The small tail wing of an open aircraft needs an upright fin at each tip. It closes the end of the wing and gives a little side area.

Take the wing's lower front edge as datum, x aft and y up. The wing's end is 146 mm deep fore and aft, and about 30 mm high at most. It offers two M4 threads at x 32 and 84, both at y 11.

Air loads at 60 km/h are only a few newtons. The real load is people: expect a 100 N push sideways on a lower corner while the aircraft is being moved, and nobody should cut themselves on it. Rain and sun. Ten a year, half of them for each side.

A flat plate serves either side without a mirrored version, so I cut it by laser from 3 mm 5052 sheet. This alloy stands rain well and is painted for looks.

The outline is about 0.25 m long and 0.2 m high. It overlaps the wing's end all round and reaches furthest down and up at the back. With 100 N on the lower tip, bending is worst where the tip joins the body, 84 mm above the push and about 112 mm wide: 8400 / 168 = 50 MPa, well under this sheet's yield.

All corners are rounded, from 8 to 40 mm, so that a hand or sleeve slides off. That rounds the outline only: the laser leaves the sheet's edges square, and sharp enough to cut a hand. So both edges are deburred and rounded to 1 mm all round before the fin is painted, which leaves a flat of 1 mm between them. Two 4.5 mm holes match the wing's threads. There are no bends or stiffeners.

The model, in CadQuery:

```python
"""Fin."""

import cadquery as cq

WING_PORTS = (32, 84)
FIN_T = 3
EDGE_R = 1  # the laser leaves both edges sharp; they are rounded before painting
CLEAR = {3: 3.4, 4: 4.5, 5: 5.5, 6: 6.6, 8: 9, 10: 11, 12: 13.5}


def outline(corners, thickness):
    """A plate from its corners, each (x, y, radius)."""
    plate = cq.Workplane("XY").polyline([c[:2] for c in corners]).close().extrude(thickness)
    for x, y, radius in corners:
        plate = plate.edges(cq.selectors.NearestToPointSelector((x, y, thickness / 2))).fillet(radius)
    return plate


part = outline(
    [(-52, 58, 8), (-38, 10, 30), (-3, -16, 40), (58, -28, 30), (88, -108, 22), (150, -112, 28), (198, 92, 12)],
    FIN_T,
)
part = part.faces("|Z").edges().fillet(EDGE_R)
part = (
    part.faces(">Z")
    .workplane(origin=(0, 0, FIN_T))
    .pushPoints([(x, 11) for x in WING_PORTS])
    .hole(CLEAR[4])
)

result = part
```
